- Vacuum port of an ionization gauge; the whole 440 g unit hangs from it.
- Datum: z = 0 at the face that bears on a 2 mm mounting plate.
- Plate: 26.0 mm centre hole; four M3 x 6 screws with 0.4 mm washers on a 32 mm circle at 50, 130, 220 and 320°.
- Port: KF25 to ISO 2861, 40 mm outside, recess 26.2 x 2.5, back cone 15°. Seal face at z = 20.3; the clamp needs 6.1 mm behind it.
- Sensor tube: 20 mm outside; its last 5 mm are 19.6 outside and 18.4 bore, ending at z = 16.3, welded vacuum tight.
- Screen disc: 21 mm across, 0.3 thick, between tube and recess.
- Load: 216 N sideways, 40 mm behind the plate. Bake at 200 °C.
- 3,000 a year.

Vacuum, welding and baking point to 304L, and every main surface is round, so it is turned from bar. Seal face, recess and cone are cut in one chucking to keep them true to each other.

The collar is 39.4 mm across and 13 long. The M3 holes are drilled 8 mm deep from the air side and end in solid steel, so they cannot leak. The screws engage 3.6 mm. A 25.8 mm spigot, 1.3 long, centres the plate.

The tube fits a 19.65 mm seat only 4 mm long and butts against a shoulder whose 18.4 mm bore matches its own. The seam is welded from inside, which leaves no crevice towards the vacuum. Below the seat the bore opens to 23 mm, clear of the tube. The screen lies in a step 0.4 deep.

Between collar and seal face there are 7.3 mm for the clamp. The neck is 31 mm, over the usual 28, so the clamp needs a 32 mm bore.

The part in CadQuery (millimetres):

```python
"""Flange."""

from math import cos, radians, sin, tan
import cadquery as cq

KF_D, KF_RIM, KF_CONE, KF_RECESS, KF_DEPTH = 40, 3, 15, 26.2, 2.5
FLANGE_L, COLLAR_D, COLLAR_L, NECK_D, RIM_R, BREAK = 20.3, 39.4, 13, 31, 0.8, 0.3
CONE_Z = FLANGE_L - KF_RIM - (KF_D - NECK_D) / 2 * tan(radians(KF_CONE))
SPIGOT_D, SPIGOT_L, RELIEF_D, SEAT_L, WELD_LIP, SCREEN_STEP = 25.8, 1.3, 23, 4, 1.5, 0.4
SEAT_Z = FLANGE_L - KF_DEPTH - WELD_LIP
RELIEF_Z = SEAT_Z - SEAT_L
COLLAR_PCD, COLLAR_ANGLES, COLLAR_TAP, COLLAR_DRILL = 32, (50, 130, 220, 320), 6, 8  # uneven, to fit one way
SLIP = 0.1
END_D = 19.6
END_BORE = 18.4
WELD_FIT = 0.05
SCREEN_D = 21


def polar(r, angle):
    return r * cos(radians(angle)), r * sin(radians(angle))


COLLAR_HOLES = [polar(COLLAR_PCD / 2, a) for a in COLLAR_ANGLES]

flange = (
    cq.Workplane("XZ")
    .polyline([(0, -SPIGOT_L), (SPIGOT_D / 2, -SPIGOT_L), (SPIGOT_D / 2, 0), (COLLAR_D / 2, 0),
               (COLLAR_D / 2, COLLAR_L), (NECK_D / 2, COLLAR_L), (NECK_D / 2, CONE_Z),
               (KF_D / 2, FLANGE_L - KF_RIM), (KF_D / 2, FLANGE_L), (0, FLANGE_L)])
    .close()
    .revolve(360, (0, 0), (0, 1))
)
flange = flange.edges("%CIRCLE").edges(cq.selectors.RadiusNthSelector(-2)).chamfer(BREAK)
flange = flange.edges("%CIRCLE").edges(cq.selectors.RadiusNthSelector(-1)).edges("<Z").fillet(RIM_R)

flange = (
    flange
    .faces(">Z").workplane(origin=(0, 0, 0)).cboreHole(END_BORE, KF_RECESS, KF_DEPTH)
    .faces(">Z").workplane(origin=(0, 0, 0)).hole(SCREEN_D + 2 * SLIP, KF_DEPTH + SCREEN_STEP)
    .faces("<Z").workplane(origin=(0, 0, 0)).hole(END_D + WELD_FIT, SPIGOT_L + SEAT_Z)
    .faces("<Z").workplane(origin=(0, 0, 0)).hole(RELIEF_D, SPIGOT_L + RELIEF_Z)
)

collar_holes = cq.Workplane("XY").pushPoints(COLLAR_HOLES)
flange = (
    flange
    .cut(collar_holes.circle(3 / 2).extrude(COLLAR_TAP))  # M3
    .cut(collar_holes.circle(2.5 / 2).extrude(COLLAR_DRILL))
)

result = flange
```
